Six of these contacts in every fuse switch, 300,000 a year, each grip a fuse blade 6 mm thick and carry 125 A while the blade is pushed in and pulled out by hand. Measured forward from its seat on a 3 mm copper strap, where a 3 mm rivet and solder hold it, the contact passes a window 11.8 mm wide and 9.7 high, the blade's rear edge comes to 13 mm and its front edge to 28 mm, and the contact may not stand beyond the blade. The fuse standard asks for an opening of 3 to 5 mm at rest; two steel springs of 1.6 mm wire, set across the contact about 10 mm from the seat, give two thirds of the 90 N wanted on each side of the blade, and beyond 21 mm a test finger can reach 3 mm in from the edge nearest the fuse.

A U of 1.8 mm ETP copper, stamped from strip, bent and silvered, gives two leaves with 34 mm² together. With the steel springs pressing, a leaf itself need bear only 30 N. At its weakest place, beside the spring slot, that is 30 × 15.8 / 3.24 = 146 MPa. The strip must be half-hard, which yields from 180 MPa; soft copper would not stay elastic.

The leaves lean together to about 5.4 mm, 24 mm from the seat, and then flare to a mouth of about 7.5 mm that leads a 6 mm blade in. With its slot, relief and bend a leaf gives about 0.01 mm per newton. A blade bends each by 0.3 mm, for the 30 N above. Formed 4.9 mm apart, each leaf would have to give some 0.55 mm; it would bear some 55 N, or 55 × 15.8 / 3.24 = 268 MPa, and take a set. The steel springs close the empty contact to less than 5 mm: at 5 mm each leaf is bent in by 0.2 mm and pushes back with 20 N, while the springs, 0.5 mm slacker on each side than on a blade, still press with about 30 N.

A slot of 4.4 × 3.5 mm through both leaves takes the two springs. Toward the fuse, the edge falls back by 3.5 mm from 21 mm outward, beyond the test finger. Slot and relief each leave about 22 mm², or 5.8 A/mm², over a short length. The rivet hole lies near the bends and is drilled after them. The contact force is an estimate still to be tested.

The part in CadQuery (millimetres):

```python
"""Contact jaw. Its seat is at y = 0, forward is -Y, and the fuse lies toward -Z."""

import cadquery as cq

JAW_W = 9.5
JAW_T = 1.8
JAW_GAP = 5.35  # as formed, at the middle line's corner; 5.4 at the rounded bend. The steel springs close it to less than 5
JAW = ((4.9, -JAW_T / 2), ((JAW_GAP + JAW_T) / 2, -24), (4.6, -27.7))  # middle line of the right leaf
JAW_RELIEF = ((-12, 0), (-16, 2.6), (-21, 3.5))  # the edge toward the fuse falls back, beyond a test finger's reach
RING_Z = 0.3
RING_SLOT = (4.4, 3.5, 0.8)
RING_SLOT_Y = -10.4
RIVET_HOLE = 3.1


def whole(half):
    """The symmetric outline of which this is the right half."""
    return [(-u, *rest) for u, *rest in reversed(half) if u] + [point for point in half if point[0]]


def bent(line, thickness, radius, width):
    """A strip bent along its middle line."""
    points = [cq.Vector(*point) for point in line]
    runs = [(b - a).normalized() for a, b in zip(points, points[1:])]
    normals = [cq.Vector(-run.y, run.x, 0) for run in runs]
    normals = [normals[0], *normals, normals[-1]]
    left, right = [], []
    for point, n1, n2 in zip(points, normals, normals[1:]):
        mitre = (n1 + n2) * (thickness / 2 / (1 + n1.dot(n2)))
        left.append(point + mitre)
        right.append(point - mitre)

    strip = (
        cq.Workplane("XY", origin=(0, 0, -width / 2))
        .polyline([(p.x, p.y) for p in left + right[::-1]])
        .close()
        .extrude(width)
    )
    for i in range(1, len(points) - 1):
        inner, outer = left[i], right[i]
        if runs[i - 1].cross(runs[i]).z < 0:
            inner, outer = outer, inner
        strip = strip.edges(cq.selectors.NearestToPointSelector(inner.toTuple())).fillet(radius)
        strip = strip.edges(cq.selectors.NearestToPointSelector(outer.toTuple())).fillet(radius + thickness)
    return strip


ring_slot = (
    cq.Workplane("XY")
    .box(2 * JAW_W, RING_SLOT[0], RING_SLOT[1])
    .edges("|X")
    .fillet(RING_SLOT[2])
    .translate((0, RING_SLOT_Y, RING_Z))
)
relief = (
    cq.Workplane("YZ", origin=(-JAW_W, 0, -JAW_W / 2))
    .polyline([*JAW_RELIEF, (-30, JAW_RELIEF[-1][1]), (-30, 0)])
    .close()
    .extrude(2 * JAW_W)
)
rivet_hole = cq.Workplane("XZ", origin=(0, JAW_T, 0)).circle(RIVET_HOLE / 2).extrude(2 * JAW_T)

result = bent(whole(JAW), JAW_T, JAW_T, JAW_W).cut(ring_slot).cut(relief).cut(rivet_hole)
```
